At the back of a closed motor, this piece centres the rear bearing and carries the fan cover. Measure from the frame's end face, positive outward; angles run from one horizontal side over the top. The frame is 168 mm across outside and has a register 163 mm across and 7 mm deep. The bearing, 40 mm outside, lies from -9 to +3 and must slide as the shaft warms; behind it sits a wave washer 1.9 mm high, pressing with 70 N. Four M5 through-bolts pass 78 mm from the axis at 65°, 115°, 245° and 295°. The cover, 89.5 mm in inside radius, takes three M4 screws at +8 and 90°, 210° and 330°. Grease enters by an M6 nipple at +7 and 105° and leaves opposite. A 16.8 mm shaft passes through, and the fan starts at +18. Radial load is about 100 N. Build rate: 2,000 yearly.

The loads are small, so the shape follows casting and alignment. Grey iron is sand cast with the hollow between hub and rim open to the inside; it needs no core. Spigot and bearing seat are turned in one chucking.

The spigot is 162.96 mm across and 6 mm long, with 0.04 mm of play in the frame. The bearing seat is 40.017 mm, so the outer ring can slide against its wave washer. Behind the washer lies a grease room, closed by a 4.5 mm wall with 0.35 mm round the shaft.

The outer face stands at +14, 4 mm clear of the fan, and the wall between hub and rim is 5 mm. Two 10 mm ribs join hub to rim and hold the grease ways, which are 5 mm across down to 38 mm from the axis and 2.5 mm from there to the grease room. Round bosses stand at the through-bolts, and three lugs at 89.35 mm radius carry the cover, with a little room for its paint.

The part in CadQuery (millimetres):

```python
"""Rear shield.

x = 0 is the outer face, at +14 from the frame's end face, and x points into the motor: x is 14 less the brief's measure.
Stations (_X) run the same way as x, with the frame's end face at -343.
"""

import math
import cadquery as cq

DRAFT = 1
BREAK = 0.6  # chamfer of machined edges
POINT = 118
FIT = 0.04  # mean play of the slip fits on the shaft and in the motor, off the inner part
M5_CLEAR = 5.5
BLEND = 3
MOTOR_R, FRAME_T, FRAME_END_X, SPIGOT_L = 84, 3, -343, 6
FRAME_BORE_R = MOTOR_R - FRAME_T
REGISTER_R = 81.5
REAR_X, REAR_WALL = -357, 5
TIE_R = 78
TIE_ANGLES = [65, 115, 245, 295]
TIE_RELIEF = (9, 5)
NIPPLE_X, NIPPLE_ANGLE = -350, 105  # station, angle
NIPPLE_TAP, GREASE_WAY, GREASE_RIB = (6, 8, 5, 46), 2.5, 10  # thread, its depth, drill, its depth
COWL_TAP = (4, 8.5, 3.3, 10.5)
COWL_R = 90.5
COWL_T = 1
COWL_SCREW_X = -351
COWL_ANGLES = [90, 210, 330]
LUG_R = COWL_R - COWL_T - 0.15  # the lugs under the fan cover leave room for its paint
REAR_BEARING_X, REAR_BEARING = -346, (17, 24.4, 6.7, 40, 12)  # 6203
REAR_SHOULDER_X = REAR_BEARING_X + REAR_BEARING[4]
FLOATING_PLAY = 0.017
WAVE_WASHER = (33.2, 39.6, 0.5, 1.9)  # bore, outside, sheet, working height; free it is 3.55 high, and so presses with 70 N
REAR_HUB_WALL = 4.5


def polar(r, angle):
    return r * math.cos(math.radians(angle)), r * math.sin(math.radians(angle))


def tan(angle):
    return math.tan(math.radians(angle))


def axial(x, r=0, angle=0):
    """A plane at station x whose z points along the shaft."""
    return cq.Plane(origin=(x, *polar(r, angle)), xDir=(0, *polar(1, angle)), normal=(1, 0, 0))


def radial(x, r, angle):
    """A plane at station x whose z points away from the shaft."""
    return cq.Plane(origin=(x, *polar(r, angle)), xDir=(1, 0, 0), normal=(0, *polar(1, angle)))


def round_piece(origin, corners):
    """A round piece from the corners (station, radius) of its half section, with its origin at that station."""
    points = [(x - origin, r) for x, r in corners]
    return cq.Workplane("XY").polyline(points).close().revolve(360, (0, 0, 0), (1, 0, 0))


def drilled(d, deep):
    """The room of a blind hole, down from z = 0, with the drill's point."""
    points = [(0, 0), (d / 2, 0), (d / 2, -deep), (0, -deep - d / 2 / tan(POINT / 2))]
    return cq.Workplane("XZ").polyline(points).close().revolve(360, (0, 0, 0), (0, 1, 0))


def tapped(d, deep, drill, drill_deep, point=POINT):
    """The room of a blind tapped hole, down from z = 0, with the drill's point."""
    points = [(0, 0), (d / 2, 0), (d / 2, -deep), (drill / 2, -deep), (drill / 2, -drill_deep),
              (0, -drill_deep - drill / 2 / tan(point / 2))]
    return cq.Workplane("XZ").polyline(points).close().revolve(360, (0, 0, 0), (0, 1, 0))


def cut_at(body, tool, places):
    """The body less the tool at each of the places."""
    for place in places:
        body = body.cut(tool.val().moved(cq.Location(place)))
    return body


REAR_RELIEFS = [axial(FRAME_END_X + SPIGOT_L - REAR_X, TIE_R, angle) for angle in TIE_ANGLES]
BOLT_HOLES = [polar(TIE_R, angle) for angle in TIE_ANGLES]
COWL_HOLES = [radial(COWL_SCREW_X - REAR_X, LUG_R, angle) for angle in COWL_ANGLES]
REAR_GREASE = [radial(NIPPLE_X - REAR_X, MOTOR_R, NIPPLE_ANGLE + turn) for turn in (0, 180)]


def grease_way(deep):
    return tapped(*NIPPLE_TAP).union(cq.Workplane("XY").circle(GREASE_WAY / 2).extrude(-deep))


def rear_shield_room():
    """The cast hollow of the shield between hub and rim, less its bosses and the ribs of its grease ways"""
    mouth, floor = REAR_SHOULDER_X + SPIGOT_L - REAR_X, REAR_WALL
    hub, rim, boss = REAR_BEARING[3] / 2 + 6, FRAME_BORE_R - 4.5, 8
    corner = BLEND + 2
    along_rib = axial(0, 0, NIPPLE_ANGLE)

    # The plan lies inside the hollow by the corner radius
    plan = (
        cq.Workplane(along_rib).circle(rim - corner).circle(hub + corner).extrude(-1)
        .cut(cq.Workplane(along_rib).rect(4 * rim, GREASE_RIB + 2 * corner).extrude(-1))
    )
    for angle in TIE_ANGLES:
        plan = plan.cut(cq.Workplane(axial(0, TIE_R, angle)).circle(boss + corner).extrude(-1))

    return (
        plan.faces(">X").wires().toPending()
        .offset2D(corner)  # rounds the hollow's corners
        .extrude(mouth - floor, combine=False, taper=2 * DRAFT)
        .faces(">X").edges().fillet(BLEND)
        .mirror("YZ")
        .translate((mouth, 0, 0))
    )


def rear_shield_rim():
    """The cast rim with its three lugs for the fan cover."""
    first_lug = axial(0, 0, COWL_ANGLES[0])
    plan = (
        cq.Workplane(first_lug).circle(MOTOR_R).extrude(-1)
        .union(
            cq.Workplane(first_lug).polarArray(MOTOR_R, 0, 360, len(COWL_ANGLES))
            .rect(2 * (COWL_R - MOTOR_R), 14).extrude(-1)
        )
        .edges("|X").filter(lambda e: math.hypot(e.Center().y, e.Center().z) < MOTOR_R + 1)
        .fillet(BLEND)
    )
    return (
        plan.faces(">X").wires().toPending()
        .extrude(FRAME_END_X - REAR_X, combine=False, taper=DRAFT)
    )


lip, spigot = FRAME_END_X + SPIGOT_L, REGISTER_R - FIT / 2
bore, seat, floor, hub = REAR_BEARING[0] / 2 + 0.25, (REAR_BEARING[3] + FLOATING_PLAY) / 2, REAR_BEARING_X - WAVE_WASHER[3], REAR_SHOULDER_X + 1

shield = (
    rear_shield_rim()
    .intersect(cq.Workplane("YZ").circle(LUG_R).extrude(lip - REAR_X))
    .union(round_piece(REAR_X, [(FRAME_END_X, 0), (FRAME_END_X, spigot), (lip - 1, spigot), (lip, spigot - BREAK),
                                (lip, seat + 16), (hub, seat + 12), (hub, 0)]))
    .cut(rear_shield_room())
)
shield = cut_at(shield, grease_way(MOTOR_R - REAR_BEARING[3] / 2 + 5), REAR_GREASE)

# Bearing seat, grease room and shaft hole
shield = shield.cut(
    round_piece(REAR_X, [(hub, 0), (hub, seat + 0.5), (hub - 1, seat), (floor, seat), (floor, seat - 4), (REAR_X + REAR_HUB_WALL, seat - 4),
                         (REAR_X + REAR_HUB_WALL, bore), (REAR_X, bore), (REAR_X, 0)])
)

shield = shield.cut(cq.Workplane("YZ").pushPoints(BOLT_HOLES).circle(M5_CLEAR / 2).extrude(lip - REAR_X))
shield = cut_at(shield, drilled(*TIE_RELIEF), REAR_RELIEFS)
shield = cut_at(shield, tapped(*COWL_TAP), COWL_HOLES)

result = shield
```
